- It guides the rod of a spring counterbalance, and through the rod a piston that nothing else guides.
- All lengths run from the inner face of the front end plate; plus is outward.
- End plate: 15.88 thick, bore 60. The sleeve must stay fixed in it.
- Spring seat: bore 60.12, from −22 to 0. It slips over the sleeve and must be stopped at −22.
- Rod: 40 mm, sliding in two lined bushes 40 x 44 x 30.
- A bellows cuff for 60 mm grips the sleeve over 16 mm outside the plate.
- The piston weighs 13 kg, and carries half the weight of the two springs, another 30 kg. Its centre hangs as far back as −540.
- Room inside: back to −299, within a spring of 160 mm bore.
- Grease can't be renewed. 400 a year.

The piston hangs on the rod alone, so the two bushes must stand far apart. I put one at each end of a sleeve 232 mm long, which sets their middles 202 mm apart. From the weight of the piston and half the springs, 43 kg, the rear bush then carries about 422 N × 557 / 202 = 1160 N, or 1 MPa on 40 x 30.

C45 drawn tube of 66.675 mm needs little turning. Its outside stays as drawn over the rear 178 mm. The front 54 mm is turned to 60.06, which is a press fit in the end plate, a slip fit in the spring seat and a seat for the bellows. The step between the two diameters stops the spring seat at −22.

The bushes press into 44 mm seats, 30 deep. The front seat lies half inside the end plate, whose press fit closes it by about 0.04 mm; that is most of the 0.06 mm of play that the rod has in its bush. So the front seat is first bored to 43.7 mm only. The spring seat is slipped on, since the plate shuts it in, and the sleeve is pressed into the plate. Then the front bush's seat is finished to 44 mm, true to the rear one, and its bush goes in. Between them the bore is 41, clear of the rod by 0.5 mm a side. The sleeve is blackened.

The part in build123d (millimetres):

```python
"""Guide sleeve. Pressed into the front end; its two bushes guide rod and piston.

z runs outward along the rod; the end plate's inner face lies at z = 372.
"""

import math
from build123d import *

A2_OUT, A2_HIGH = 350, 750
FLANGE_OUT = 230
A2 = -146
LINK = Pos(A2_OUT, 0, A2_HIGH) * Rot(0, A2, 0)
LEAD = 0.8  # lead-in of bores and spigots
PRESS, GRIP, DRIVEN = 0.016, 0.03, 0.06  # interference: of rings and of hubs with a set screw; of cups, sleeves and ground shanks; of pins and bushes that nothing else holds
SLIDE, SLIP = 0.02, 0.06  # play: of a bearing's standing ring, or a ground pin; of a spigot in its recess
END_PLAY, FLOAT = 0.05, 0.3  # along the shaft: at each thrust bearing; at each end of a splined sleeve
CLEAR = {3: 3.4, 4: 4.5, 5: 5.5, 6: 6.6, 8: 9, 10: 11, 12: 13.5, 16: 17.5, 20: 22}
SPLINE_DEEP, RELIEF_L, RELIEF_R = 1.5, 9, 1  # the hob runs out in a relief, where a hub's set screw bears; a hub is bored to that size and broached


def spot(place, x=0, y=0, z=0):
    return (place * Pos(x, y, z)).position


def outline(points, plane=Plane.XZ):
    """A sketch through corners (u, v) or rounded corners (u, v, radius)."""
    corners, stations, edges = [Vector(*p[:2]) for p in points], [], []
    for k, p in enumerate(points):
        here = corners[k]
        back, on = (corners[k - 1] - here).normalized(), (corners[(k + 1) % len(points)] - here).normalized()
        if len(p) == 2:
            stations.append((here, None, here))
            continue
        half = math.radians(back.get_angle(on)) / 2
        reach = p[2] / math.tan(half)
        stations.append((here + back * reach, here + (back + on).normalized() * (p[2] / math.sin(half) - p[2]), here + on * reach))
    for (start, middle, end), (following, _, _) in zip(stations, stations[1:] + stations[:1]):
        if middle is not None:
            edges.append(Edge.make_three_point_arc(start, middle, end))
        if (following - end).length > 1e-4:
            edges.append(Edge.make_line(end, following))
    return plane * Face(Wire(edges))


def stepped(outside, inside, chamfer=0.5):
    """The profile (r, z) of a turned piece from rows (d, z0, z1) along its outside and its bore, with every edge chamfered; a step under 1 mm is all chamfer."""
    points = [(d / 2, z) for d, z0, z1 in outside for z in (z0, z1)]
    points += [(d / 2, z) for d, z0, z1 in inside[::-1] for z in (z1, z0)] or [(0, outside[-1][2]), (0, outside[0][1])]
    profile = []
    for k, p in enumerate(points):
        back, on = Vector(*points[k - 1]) - Vector(*p), Vector(*points[(k + 1) % len(points)]) - Vector(*p)
        c = min(chamfer, 0.4 * back.length, 0.4 * on.length)
        step, land = (back, on) if back.X else (on, back)
        if not p[0] or on.cross(back).Z <= 0:
            profile.append(p)
        elif step.length < 1:
            profile.append((p[0], p[1] + math.copysign(max(step.length, 0.5), land.Y)))
        else:
            profile += [(p[0] + v.X * c, p[1] + v.Y * c) for v in (back.normalized(), on.normalized())]
    return profile


TRUNNION, BALANCE_Y, PIN = (-326, 626), -223, (-22, 174)
TRUNNION_D = 40
TRUNNION_HEAD = 48
PIN_D = 35
PIN_SHANK_D = 45
ROD_D = 40
PIN_AT = spot(LINK, PIN[0], BALANCE_Y, PIN[1])
PIN_REACH = math.hypot(PIN_AT.X - TRUNNION[0], PIN_AT.Z - TRUNNION[1])
GUIDE_X0, GUIDE_NOSE, GUIDE_D, GUIDE_BORE, GUIDE_BUSH = 172, 404, 60, 41, (44, 30)  # two bushes carry rod and piston; their outside and length
BARREL_X1 = 372
EYE_SHANK, EYE_W, EYE_GAP, EYE_THREAD = 70, 25, 50, (28, 1.5, 28)  # a size 35 rod end for cylinders, M28 x 1.5 so long
PISTON_X, ROD_X0, SEAT_D, SEAT_T, SEAT_STEP = -76, -56, 300, 8, 6
SPRINGS = {"Outer spring": (278, 28, 8, 750), "Inner spring": (204, 22, 10.5, 715)}  # outside, wire, active coils, free length
PILOT_PLAY = 1  # on the diameter
OUTER_PILOT, INNER_PILOT = (outside - 2 * wire - PILOT_PLAY for outside, wire, *_ in SPRINGS.values())
HORN_FACE = -366
ARM_REAR = -205
TUBE_R = 118
REAR_BEARING_X, FRONT_BEARING_X = -118, 537
INPUT_RING_X = 755
GEAR_RING_X = 812
A4_FLANGE_X = 885
HUB_X0, HUB_FLANGE_X, FORK_X, CROSS_X = 955, 983, 997, 1096
FLOOR_Y = -105
CHEEK_OUT = 130
A5_CARRIER_Y = 118
SHAFT_D, MID_D, OUTER_D = 15, 30, 45  # the drives of A5, A6 and A4, one inside the other
BELT_PITCH = 8
PULLEY_L = 26
ARM_TEETH = 32
PULLEY_D = ARM_TEETH * BELT_PITCH / math.pi - 1.372
ARM_BELT_X = {"A6": -187, "A4": -156}
LOCATOR = (MID_D, 47, 9)
LOCATOR_ROOM = 0.2
BIG_GEAR = (2.5, 32, 14, MID_D, 40, 32, 43, 62)
SMALL_GEAR = (2.5, 22, 12, SHAFT_D, 26, 22, 19.05, 36.5)
MITRE_SHIM, SHIM_RANGE = 1.5, 0.5  # as drawn, and each way
SPUR_M = 2
SPUR_TEETH = 42
IDLER_TEETH = 60
SPUR_W = 12
SPUR_L = 19
SPUR_Z = {"A6": 113, "A5": 133.5}
IDLER_Z = {axis: z + SPUR_L - SPUR_W for axis, z in SPUR_Z.items()}
IDLER_BEARING, AXLE_Z0, AXLE_Z1 = (20, 42, SPUR_W), 78, IDLER_Z["A5"] + SPUR_W
SLEEVE_D = 85
SLEEVE_FLANGE_D = 112
SLEEVE_Z0 = 47
SLEEVE_Z1 = SPUR_Z["A6"]
WRIST_BEARING = (MID_D, 62, 16)
HUB_SEAL = (36, 62, 7)
SPACER_L = 34
FIT30, FIT45, SEAT62 = MID_D + PRESS, OUTER_D + PRESS, WRIST_BEARING[1] + SLIDE  # a ball bearing's turning ring is pressed on; its standing ring slides in
JOURNAL15, JOURNAL30, BAR15 = SHAFT_D - 0.01, MID_D - 0.01, 15.875  # h5, for the needles
A5_D, A6_BORE, NEEDLE_SUNK = 17, 20, 46
NEEDLE15, NEEDLE30 = (21, 14), (37, 16)  # outside and length
THRUST_T, SHIM_T, COLLAR_L, SHOULDER_D = 4, 1.5, 8, 36
MID_BORE, OUTER_BORE = 18, 34
A4_HUB_D, A4_PULLEY_L = 64, REAR_BEARING_X - ARM_BELT_X["A4"]
SHIM_LAND = MITRE_SHIM - SHIM_RANGE
TUBE_END = SMALL_GEAR[-1] + MITRE_SHIM + THRUST_T
SHAFT_END = SMALL_GEAR[-2] - END_PLAY - MITRE_SHIM
BIG_TEETH_END, SMALL_TEETH_END = (gear[-1] + SHIM_RANGE - RELIEF_L for gear in (BIG_GEAR, SMALL_GEAR))
CROSS_TUBE, WRIST_TUBE, A6_TUBE, A4_TUBE = (TUBE_END, SPUR_Z["A6"] + SPUR_L), (704, CROSS_X - TUBE_END), (ARM_BELT_X["A6"], 614), (REAR_BEARING_X - PULLEY_L, 580)
A5_JOURNALS = (A6_TUBE[0] + NEEDLE_SUNK + 17, A6_TUBE[1] - NEEDLE_SUNK - 17)  # where they end
CROSS_BEARING_Z, HUB_BEARING_Z = (67, SLEEVE_Z1 - WRIST_BEARING[2]), (HUB_X0 + 4, 1008)  # the hub's lie on the dry side of its seal, and stand clear of the reducer
SPACERS = {"Hub spacer": HUB_BEARING_Z, "Cross spacer": CROSS_BEARING_Z}
HUB_NOSE, A5_END, ROTOR_SPLINE, ROTOR_BORE = HUB_BEARING_Z[1] + WRIST_BEARING[2] + 1 + HUB_SEAL[2], SPUR_Z["A5"] + SPUR_L, (-44, -18), 24
SPLINES = {  # a shaft's diameter; then for each spline the shaft's end, and where the teeth end
    "A5 shaft": (SHAFT_D, (ARM_REAR + ROTOR_SPLINE[0] + FLOAT, ARM_REAR + ROTOR_SPLINE[1]), (644, 624)),
    "A6 tube": (MID_D, (A6_TUBE[0], A6_TUBE[0] + PULLEY_L - RELIEF_L), (A6_TUBE[1], 594)),
    "A4 tube": (OUTER_D, (A4_TUBE[0], A4_TUBE[0] + PULLEY_L - RELIEF_L), (A4_TUBE[1], 558)),
    "A5 wrist shaft": (SHAFT_D, (671.5, WRIST_TUBE[0] - SHIM_T - COLLAR_L - RELIEF_L), (CROSS_X - SHAFT_END, CROSS_X - SMALL_TEETH_END)),
    "A6 wrist tube": (MID_D, (WRIST_TUBE[0], 724), (WRIST_TUBE[1], CROSS_X - BIG_TEETH_END)),
    "Cross tube": (MID_D, (CROSS_TUBE[0], BIG_TEETH_END), (CROSS_TUBE[1], SPUR_Z["A6"] + RELIEF_L)),
    "Cross shaft": (SHAFT_D, (SHAFT_END, SMALL_TEETH_END), (A5_END, SPUR_Z["A5"] + RELIEF_L)),
    "Pivot shaft": (SHAFT_D, (-75, -55), (A5_END, SPUR_Z["A5"] + RELIEF_L)),
    **{f"{axis} motor pulley": (SHAFT_D, (ROTOR_SPLINE[0] + 1, ROTOR_SPLINE[1] - RELIEF_L)) for axis in ARM_BELT_X},
}
A4_INPUT_SPLINE = (738, 764)
EXTENDERS = {name: (outside, SPLINES[shaft][0], SPLINES[shaft][2][1] - RELIEF_L + FLOAT, last + RELIEF_L - FLOAT) for name, outside, shaft, last in (
    ("A5 extender", 22.225, "A5 shaft", SPLINES["A5 wrist shaft"][1][1]), ("A6 extender", 38.1, "A6 tube", SPLINES["A6 wrist tube"][1][1]), ("A4 extender", 53.975, "A4 tube", A4_INPUT_SPLINE[1]))}
HUBS = {**{name: d for name, (_, d, _, _) in EXTENDERS.items()}, "A4 tube pulley": OUTER_D, "A6 tube pulley": MID_D, "A6 spur gear": MID_D, "A5 spur gear": SHAFT_D}  # and the splines that they fit
ROD_END, SEAT_X = PIN_REACH - EYE_SHANK, BARREL_X1 - SEAT_T
PIN_Y = HORN_FACE + 5.5  # the link pin's head stays clear of its seat: the screw clamps the eye's ring between the pin's shoulder and a spacer
PIN_SPACER = (BALANCE_Y + EYE_W / 2, BALANCE_Y + EYE_GAP / 2 + 3)


def needle_bore(ends, needle, bore, sunk=0):
    """A seat at each end of a tube; if it is sunk, a wider bore leads to it."""
    (z0, z1), (d, length) = ends, needle
    seats = [(d - GRIP, z0 + sunk, z0 + sunk + length), (bore, z0 + sunk + length, z1 - sunk - length), (d - GRIP, z1 - sunk - length, z1 - sunk)]
    return [(d + 0.4, z0, z0 + sunk), *seats, (d + 0.4, z1 - sunk, z1)] if sunk else seats


def splined(name, seats, steps=(), inside=(), lands=(0, 0)):
    """A shaft with a spline at each end; between their reliefs it has those diameters, which change at steps. A land behind a relief centres a shim."""
    d, (z0, last0), (z1, last1) = SPLINES[name]
    stations = [z0, last0 + RELIEF_L + lands[0], *steps, last1 - RELIEF_L - lands[1], z1]
    return stepped(list(zip([d - SLIP, *seats, d - SLIP], stations, stations[1:])), inside)


def hub_bore(name, z0, z1):
    return [(HUBS[name] - 2 * SPLINE_DEEP, z0, z1)]


def pulley_profile(name, hub, front=(), recess=()):
    """front: the rows of a longer hub; recess: the row of a wider bore at the back."""
    outside = [(hub, 0, 1), (PULLEY_D, 1, 23), (PULLEY_D + 7, 23, 25), *(front or [(hub, 25, PULLEY_L)])]
    return stepped(outside, [*recess, *hub_bore(name, recess[0][2] if recess else 0, outside[-1][2])], RELIEF_R)


def motor_pulley_profile(axis):
    """Its end is a cone, which opens the belt."""
    z, (end, pilot) = ARM_BELT_X[axis] - ARM_REAR, ROTOR_SPLINE
    body = stepped([(SHAFT_D - SLIP, end + 1, pilot), (ROTOR_BORE + GRIP, pilot, 2), (32, 2, z + 1), (PULLEY_D + 7, z + 1, z + 3), (PULLEY_D, z + 3, z + 25)], [])
    return [p for p in body if p[1] < z + 20][:-1] + [(PULLEY_D / 2, z + 25), (PULLEY_D / 2 - 5, z + 30), (0, z + 30), body[-1]]


def spur_profile(name, hub):
    return stepped([(hub, 0, SPUR_L - SPUR_W), (SPUR_M * (SPUR_TEETH + 2), SPUR_L - SPUR_W, SPUR_L)], hub_bore(name, 0, SPUR_L), RELIEF_R)


def between_bearings(z0, starts, z1):
    """A bore for two wrist bearings, with a shoulder between them."""
    shoulder = (starts[0] + WRIST_BEARING[2], starts[1])
    return [(SEAT62, z0, shoulder[0]), (54, *shoulder), (SEAT62, shoulder[1], z1)]


PROFILES = {
    "A5 shaft": splined("A5 shaft", (JOURNAL15, A5_D, JOURNAL15), A5_JOURNALS),
    "A6 tube": splined("A6 tube", (JOURNAL30, 31.75, JOURNAL30), (A4_TUBE[0] + 19, A4_TUBE[1] - 19), needle_bore(A6_TUBE, NEEDLE15, A6_BORE, NEEDLE_SUNK)),
    "A4 tube": splined("A4 tube", (FIT45, 47.625, FIT45), (REAR_BEARING_X + 12, FRONT_BEARING_X), needle_bore(A4_TUBE, NEEDLE30, OUTER_BORE)),
    **{name: stepped([(d, z0, z1)], hub_bore(name, z0, z1), 1) for name, (d, _, z0, z1) in EXTENDERS.items()},
    "A5 wrist shaft": splined("A5 wrist shaft", (JOURNAL15, BAR15, JOURNAL15), (720, 1038)),
    "A6 wrist tube": splined("A6 wrist tube", (MID_D - SLIP / 2, FIT30, SHOULDER_D), (HUB_X0, HUB_BEARING_Z[1] + WRIST_BEARING[2]), needle_bore(WRIST_TUBE, NEEDLE15, MID_BORE), (0, SHIM_LAND)),
    "Cross tube": splined("Cross tube", (SHOULDER_D, FIT30), CROSS_BEARING_Z[:1], needle_bore(CROSS_TUBE, NEEDLE15, MID_BORE), (SHIM_LAND, 0)),
    "Cross shaft": splined("Cross shaft", (JOURNAL15,)),
    "Pivot shaft": splined("Pivot shaft", (JOURNAL15,)),
    "A4 tube pulley": pulley_profile("A4 tube pulley", 70, [(A4_HUB_D, 25, A4_PULLEY_L - 1), (52, A4_PULLEY_L - 1, A4_PULLEY_L)], [(LOCATOR[1] + LOCATOR_ROOM, 0, LOCATOR[2])]),
    "A6 tube pulley": pulley_profile("A6 tube pulley", 44),
    "A4 motor pulley": motor_pulley_profile("A4"),
    "A6 motor pulley": motor_pulley_profile("A6"),
    "A6 spur gear": spur_profile("A6 spur gear", 40),
    "A5 spur gear": spur_profile("A5 spur gear", 26),
    "Idler gear": stepped([(52, -1.5, 0), (SPUR_M * (IDLER_TEETH + 2), 0, SPUR_W)], [(38, -1.5, 0), (IDLER_BEARING[1] - PRESS, 0, SPUR_W)]),
    "Idler axle": stepped([(IDLER_BEARING[0] + DRIVEN, AXLE_Z0, -FLOOR_Y), (27, -FLOOR_Y, IDLER_Z["A6"]), (IDLER_BEARING[0] - SLIDE, IDLER_Z["A6"], AXLE_Z1 - 0.2)], []),
    "Idler spacer": stepped([(25.4, IDLER_Z["A6"] + SPUR_W, IDLER_Z["A5"])], [(IDLER_BEARING[0] + SLIP, IDLER_Z["A6"] + SPUR_W, IDLER_Z["A5"])]),
    "Bearing sleeve": stepped([(SLEEVE_D - SLIDE, SLEEVE_Z0, -FLOOR_Y), (SLEEVE_FLANGE_D, -FLOOR_Y, SLEEVE_Z1)], between_bearings(SLEEVE_Z0, CROSS_BEARING_Z, SLEEVE_Z1), 1),
    **{name: stepped([(38.1, z0 + WRIST_BEARING[2], z1)], [(MID_D + 2 * SLIP, z0 + WRIST_BEARING[2], z1)]) for name, (z0, z1) in SPACERS.items()},
    "Wrist input ring": stepped([(196 - SLIP, INPUT_RING_X - 5, INPUT_RING_X), (2 * TUBE_R, INPUT_RING_X, GEAR_RING_X)], [(180, INPUT_RING_X - 5, 806), (196, 806, GEAR_RING_X)], LEAD),
    "A4 gear ring": stepped([(238, GEAR_RING_X, A4_FLANGE_X)], [(196, GEAR_RING_X, A4_FLANGE_X)], LEAD),
    "A4 output hub": stepped([(164 - SLIP, HUB_X0, HUB_FLANGE_X), (200, HUB_FLANGE_X, FORK_X), (90 - SLIP, FORK_X, 1005), (80, 1005, HUB_NOSE)], between_bearings(HUB_X0, HUB_BEARING_Z, HUB_NOSE), LEAD),
    "Cheek flange": stepped([(176, A5_CARRIER_Y, A5_CARRIER_Y + 8)], [], LEAD),
    "Round cover": [(86, CHEEK_OUT), (93, CHEEK_OUT), (93, 135), (91, 137.5), (86, 139.5), (70, 141), (0, 141), (0, 136.5), (64, 136.5), (64, 134.5), (86, 134.5)],
    "A4 gauge cap": [(0, 0), (36, 0), (36, 5), (33, 10), (28, 14.5), (19, 18), (10, 20), (0, 20)],
    # ISO 9409-1-160-6-M10, with its 100 H7 recess
    "Tool flange": stepped([(152, 197, 206), (180, 206, FLANGE_OUT)], [(116, 197, 200), (0, 200, 222), (100, 222, FLANGE_OUT)], LEAD),
    "Trunnion pin": stepped([(TRUNNION_HEAD, -3, 0), (TRUNNION_D + DRIVEN, 0, 34), (TRUNNION_D - 0.05, 34, 54)], [], 1),
    "Link pin": stepped([(62, 0, 4), (PIN_SHANK_D - SLIDE, 4, BALANCE_Y - EYE_W / 2 - PIN_Y), (PIN_D - SLIDE / 2, BALANCE_Y - EYE_W / 2 - PIN_Y, 179)], [(13, 0, 179)], 1),
    "Pin spacer": stepped([(44.45, *PIN_SPACER)], [(PIN_D + SLIP, *PIN_SPACER)]),
    "Piston": stepped([(282, PISTON_X - 20, PISTON_X), (OUTER_PILOT, PISTON_X, PISTON_X + SEAT_STEP), (INNER_PILOT, PISTON_X + SEAT_STEP, PISTON_X + 14), (64, PISTON_X + 14, ROD_X0 + 8)],
                      [(36, PISTON_X - 20, ROD_X0 - 22), (22, ROD_X0 - 22, ROD_X0), (ROD_D + SLIP, ROD_X0, ROD_X0 + 8)], 1),

    "Spring seat": stepped([(INNER_PILOT, BARREL_X1 - 22, SEAT_X - SEAT_STEP), (OUTER_PILOT, SEAT_X - SEAT_STEP, SEAT_X), (SEAT_D - 2 * SLIP, SEAT_X, BARREL_X1)], [(GUIDE_D + 2 * SLIP, BARREL_X1 - 22, BARREL_X1)], 1),
    "Piston rod": stepped([(ROD_D, ROD_X0, ROD_END), (EYE_THREAD[0], ROD_END, ROD_END + EYE_THREAD[2])], [], 1),
    # the front bush's seat is finished to this size in the end plate, whose press fit closes it
    "Guide sleeve": stepped([(66.675, GUIDE_X0, BARREL_X1 - 22), (GUIDE_D + DRIVEN, BARREL_X1 - 22, GUIDE_NOSE)],
                            [(GUIDE_BUSH[0], GUIDE_X0, GUIDE_X0 + GUIDE_BUSH[1]), (GUIDE_BORE, GUIDE_X0 + GUIDE_BUSH[1], GUIDE_NOSE - GUIDE_BUSH[1]), (GUIDE_BUSH[0], GUIDE_NOSE - GUIDE_BUSH[1], GUIDE_NOSE)], 1),
    "Rail spacer": stepped([(28.575, 0, SPACER_L)], [(CLEAR[12], 0, SPACER_L)]),
}


def section(name):
    return outline(PROFILES[name])


with BuildPart() as sleeve:
    revolve(section("Guide sleeve"), Axis.Z)

result = sleeve.part
```
